A wheel gearbox in a robot vacuum cleaner needs a cover that keeps dust out, supports the shafts' outer ends and takes the suspension spring. From the 4 mm pivot pin, along the arm and upward, the case's rim curves at 17.4 mm radius about the motor (19.5, −2) and the axle (73.5, 0), with a waist of 14.1 mm radius about (37, −30) in its lower side; 2.5 mm gear pins at 29.7, −4.7, at 39.8, 3.6 and at 54.8, −2.6 stand 1.7 mm beyond the rim, a 4 × 7 × 4 mm bush guides the axle's tail, two slots, 2.5 mm wide and 2.9 mm long, lie 18.2 mm from the axle at ±60° and point at the third gear pin, and the motor's pinion, ending 6.7 mm inside the rim, must not walk off its shaft. Six 4.5 mm screw bosses with 1.8 mm pilot holes end at the rim, at (62.5, 14.5), (64.6, −15.1), (28, 13), (39, −13.3), (7, −9.3) and (91.6, 0). The gears end 2 mm inside the rim on the first two pins and 1.1 mm on the third pin and the axle, where a recess 12.6 mm wide and 1.5 mm deep leaves room round the bush. With the arm hanging 32.5° below horizontal, the spring hooks on 21.5 mm above the pivot and pulls rearward with up to 16 N for years; the yearly need is 100,000.

The steady spring pull decides the shape round the pivot. A 3 mm thick horn grows out of the pivot ear and widens downward. Nine millimetres below the spring it is about 6.5 mm wide, so the stress is 16 × 9 / (3 × 6.5² / 6) = 7 MPa, low enough for ABS under lasting load. A notch under its head keeps the spring's loop in place.

The rest is a lid, 1.8 mm thick and 1.2 mm at its rim, injection moulded in a two-plate mould. A spigot enters the case with 0.25 mm of play and makes a labyrinth against dust. Two 3 mm long dowels enter the slots beside the axle and line the bush up with the bearing on the case's side. Alone, the slots' length would let the lid turn and shift the bush by 0.2 mm; the seats of the gear pins, the farthest 62 mm from the centre of that turn, hold this to 0.03 mm.

The gear pins get blind seats with 0.2 mm of play, so they slip in when the cover closes. A 3.6 mm post ends 1 mm from the pinion and keeps it on its shaft. Six 2.2 mm screws hold the lid.

CAD program (CadQuery, mm):

```python
"""Right gear cover.

x runs from the pivot pin along the arm, y upward and z inboard; the case's rim lies at z = -37.3.
PIVOT and the horn's points are given level instead, x rearward and y up; on_arm() turns them onto the arm.
"""

import math
import cadquery as cq

DRAFT = 1
RIB_DRAFT = 0.6
LEAD_IN = 0.3
CENTRE = [(0, 0)]
PIVOT = cq.Vector(-38, 20.5)
ARM_LENGTH = 73.5
ARM_DROP = 32.5
MOTOR_AT, WHEEL_AT = cq.Vector(19.5, -2), cq.Vector(ARM_LENGTH, 0)
PIVOT_BORE = 4.2
PIVOT_BOSS_D = 8
HORN_AT = cq.Vector(-36, 42)
NECK, HOOK_LIP, HOOK_GAP, HOOK_HEAD = 3, 1.6, 2, 2
HORN_BACK, HORN_FRONT = [(-32, 33), (HORN_AT.x, 40)], [(-37.5, 28)]
FINGER_X = -27
TOE, HEEL = (-39.5, 23), [(-22, 20.5), (-22, 25), (FINGER_X, 29)]  # the horn's foot, in front and behind
CASE_R, CASE_WALL = 17.5, 1.9
WAIST_AT, WAIST_R, WAIST_BLEND = cq.Vector(37, -30), 14, 12
FACE_Z, FLOOR_Z, RIM_Z = -23, -25, -37.3
LID_Z, COVER_Z, EAR_Z, BOSSES_Z, SPIGOT_PLAY = -36.7, -38.5, -40.3, -40.6, 0.25
SCREWS_AT = [(62.5, 14.5), (64.6, -15.1), (28, 13), (39, -13.3), (7, -9.3), (91.6, 0)]
SCREW_BOSS_D = 4.8
SCREW_HOLE = 2.6
DOWEL_D = 2.5
DOWEL_LENGTH = 3
DOWEL_PLAY = 0.06
DOWEL_R, DOWEL_ANGLE = 18.2, 60  # about the axle
GEAR_PIN_D = 2.5
GEAR_PIN_LENGTH = 16
GEAR_PIN_PLAY = 0.2
PAD_D = 5
PAD_PLAY = 0.2
PIN_END_PLAY = 0.4
BUSH_D = 7
BUSH_W = 4
BUSH_Z = -39.3
BUSH_BOSS_D = 11
CRUSH_RIBS, CRUSH_RIB_W, CRUSH_RIB_SHARE = 6, 0.6, 0.55  # the share of the seat's depth that they take
CRUSH, SEAT_PLAY = 0.2, 0.02  # interference on the ribs and play between them
KEEPER_D, KEEPER_Z = 3.6, -31.6
STAGES = [(0.5, 12, 30), (0.5, 14, 38), (0.6, 13, 41), (0.8, 12, 35)]
FIRST_ANGLE, THIRD_ANGLE = -15, 188  # of the first gear from the motor, and of the third from the wheel
LOWER = (-30.7, -35.3)
LAST = (-30.2, -36.2)
CENTRE_EASE = 0.07  # more than two gears can close in by the play of their bores
CENTRES = [m * (pinion + wheel) / 2 + CENTRE_EASE for m, pinion, wheel in STAGES]


def polar(radius, angle):
    return cq.Vector(radius * math.cos(math.radians(angle)), radius * math.sin(math.radians(angle)))


def heading(start, end):
    return math.degrees(math.atan2(end.y - start.y, end.x - start.x))


def shaft_places():
    """Motor, three cluster gears and wheel, in the arm frame."""
    first = MOTOR_AT + polar(CENTRES[0], FIRST_ANGLE)
    third = WHEEL_AT + polar(CENTRES[3], THIRD_ANGLE)
    span = (third - first).Length
    aside = math.degrees(math.acos((CENTRES[1] ** 2 + span ** 2 - CENTRES[2] ** 2) / (2 * CENTRES[1] * span)))
    return [MOTOR_AT, first, first + polar(CENTRES[1], heading(first, third) + aside), third, WHEEL_AT]


def lean(height, angle=DRAFT):
    return height * math.tan(math.radians(angle))


SHAFTS = shaft_places()
DOWELS_AT = [WHEEL_AT + polar(DOWEL_R, turn) for turn in (DOWEL_ANGLE, -DOWEL_ANGLE)]
GEAR_PIN_END = FACE_Z - GEAR_PIN_LENGTH


def boss(places, d, z0, z1, angle=RIB_DRAFT):
    """Round bosses along z, d across at z0 and narrowing toward z1."""
    centres = cq.Workplane("XY", origin=(0, 0, z0)).pushPoints(places)
    if not angle:
        return centres.circle(d / 2).extrude(z1 - z0)
    height = abs(z1 - z0)
    cone = cq.Solid.makeCone(
        d / 2, d / 2 - lean(height, angle), height, cq.Vector(0, 0, 0), cq.Vector(0, 0, math.copysign(1, z1 - z0))
    )
    return centres.eachpoint(lambda loc: cone.moved(loc), True, combine=True)


def bore(places, d, z0, z1, angle=0, lead_in=0):
    """Cutters for holes along z with their mouth at z0."""
    holes = boss(places, d, z0, z1, angle)
    if lead_in:
        holes = holes.union(boss(places, d + 2 * lead_in, z0, z0 + math.copysign(1.5 * lead_in, z1 - z0), 45))
    return holes


def ribbed_seat(at, d, z0, z1):
    """Cutter for a seat with its mouth at z0 for a ring of diameter d, which is pressed in between crush ribs."""
    inward = math.copysign(1, z1 - z0)
    rib_top = z1 + CRUSH_RIB_SHARE * (z0 - z1)
    rib_depth = CRUSH + SEAT_PLAY
    ribs = (
        cq.Workplane("XY", origin=(at.x, at.y, z1))
        .polarArray((d - CRUSH + rib_depth) / 2, 0, 360, CRUSH_RIBS)
        .rect(rib_depth, CRUSH_RIB_W)
        .extrude(rib_top - z1)
    )
    return (
        bore([at], d + SEAT_PLAY, z1, rib_top)
        .cut(ribs)
        .union(bore([at], d + SEAT_PLAY, rib_top, z0, -DRAFT))
        .union(bore([at], d + SEAT_PLAY + 2 * LEAD_IN, z0, z0 + inward * 1.5 * LEAD_IN, 45))
    )


def case_plate(inset, z0, z1):
    """Round ends about motor and wheel, with a waist in the lower side."""
    middle = (MOTOR_AT + WHEEL_AT) * 0.5
    along = WHEEL_AT - MOTOR_AT
    width = 2 * (CASE_R - inset)
    return (
        cq.Workplane(cq.Plane(origin=(middle.x, middle.y, z0), xDir=along, normal=(0, 0, 1)))
        .slot2D(along.Length + width, width)
        .extrude(z1 - z0)
        .cut(boss([WAIST_AT], 2 * (WAIST_R + inset), z0, z1, 0))
        .edges("|Z")
        .sort(lambda e: (e.Center() - WAIST_AT).Length)[:2]
        .fillet(WAIST_BLEND - inset)
    )


def on_arm(*points):
    """Points given level, x rearward and y up, as they lie on the dropped arm."""
    level = [cq.Vector(*point) for point in points]
    return [polar((point - PIVOT).Length, heading(PIVOT, point) + ARM_DROP) for point in level]


def make_horn():
    neck, lip = HORN_AT.x - NECK, HORN_AT.x - NECK - HOOK_LIP
    low, high = HORN_AT.y - HOOK_GAP / 2, HORN_AT.y + HOOK_GAP / 2
    outline = on_arm((PIVOT.x, PIVOT.y - 3), (PIVOT.x + 8, PIVOT.y - 8), *HEEL, *HORN_BACK,
                     (HORN_AT.x, high + HOOK_HEAD), (neck, high + HOOK_HEAD),
                     (lip, high + 1), (lip, high), (neck, high), (neck, low), (lip, low), *HORN_FRONT, TOE)
    bends = on_arm(*HORN_BACK, *HORN_FRONT)
    return (
        cq.Workplane("XY", origin=(0, 0, EAR_Z))
        .polyline(outline)
        .close()
        .extrude(RIM_Z - EAR_Z)
        .edges("|Z")
        .filter(lambda e: any(math.hypot(e.Center().x - at.x, e.Center().y - at.y) < 0.1 for at in bends))
        .fillet(NECK)
    )


def make_dowels():
    d = DOWEL_D - DOWEL_PLAY
    end = RIM_Z + DOWEL_LENGTH
    shoulder = end - LEAD_IN
    tip_d = d - 2 * lean(shoulder - RIM_Z, RIB_DRAFT)
    return boss(DOWELS_AT, d, RIM_Z, shoulder).union(boss(DOWELS_AT, tip_d, shoulder, end, 45))


def make_right_gear_cover():
    # Closes the gears and carries the spring's horn
    slope = lean(FLOOR_Z - RIM_Z, RIB_DRAFT)
    cover = case_plate(slope, COVER_Z, RIM_Z).union(
        boss([SCREWS_AT[-1], *DOWELS_AT], SCREW_BOSS_D + 0.8, COVER_Z, RIM_Z, 0)
    )
    # Spigot that keeps dust out
    cover = (
        cover.union(case_plate(CASE_WALL - slope + SPIGOT_PLAY, RIM_Z, LID_Z))
        .edges(">Z")
        .chamfer(LEAD_IN)
        .cut(bore([*SCREWS_AT, *DOWELS_AT], SCREW_BOSS_D + 0.6, LID_Z, RIM_Z))
    )
    # Two dowels beside the axle set the bush in line with the ball bearing
    cover = cover.union(make_dowels())
    # Pivot ear and horn
    ear = boss(CENTRE, PIVOT_BOSS_D, EAR_Z, RIM_Z, 0).union(make_horn())
    cover = cover.union(ear).cut(bore(CENTRE, PIVOT_BORE, EAR_Z, RIM_Z, lead_in=LEAD_IN))
    # Blind seats of the gear pins and the bush
    cover = cover.union(boss(SHAFTS[1:4], PAD_D + 1, COVER_Z, BOSSES_Z, 10))
    for places, gear_end in ((SHAFTS[1:3], LOWER[1]), (SHAFTS[3:4], LAST[1])):
        mouth = gear_end - PAD_PLAY
        cover = cover.union(boss(places, PAD_D, LID_Z, mouth)).cut(
            bore(places, GEAR_PIN_D + GEAR_PIN_PLAY, mouth, GEAR_PIN_END - PIN_END_PLAY, lead_in=LEAD_IN)
        )
    cover = (
        cover.union(boss([WHEEL_AT], BUSH_BOSS_D + 1, COVER_Z, BOSSES_Z, 20))
        .union(boss([WHEEL_AT], BUSH_BOSS_D, LID_Z, BUSH_Z + BUSH_W))
        .cut(ribbed_seat(WHEEL_AT, BUSH_D, BUSH_Z + BUSH_W, BUSH_Z))
    )
    # Post that keeps the pinion from walking off the motor's shaft
    cover = cover.union(boss([MOTOR_AT], KEEPER_D, LID_Z, KEEPER_Z, DRAFT))
    return cover.cut(bore(SCREWS_AT, SCREW_HOLE, COVER_Z, RIM_Z))


result = make_right_gear_cover()
```
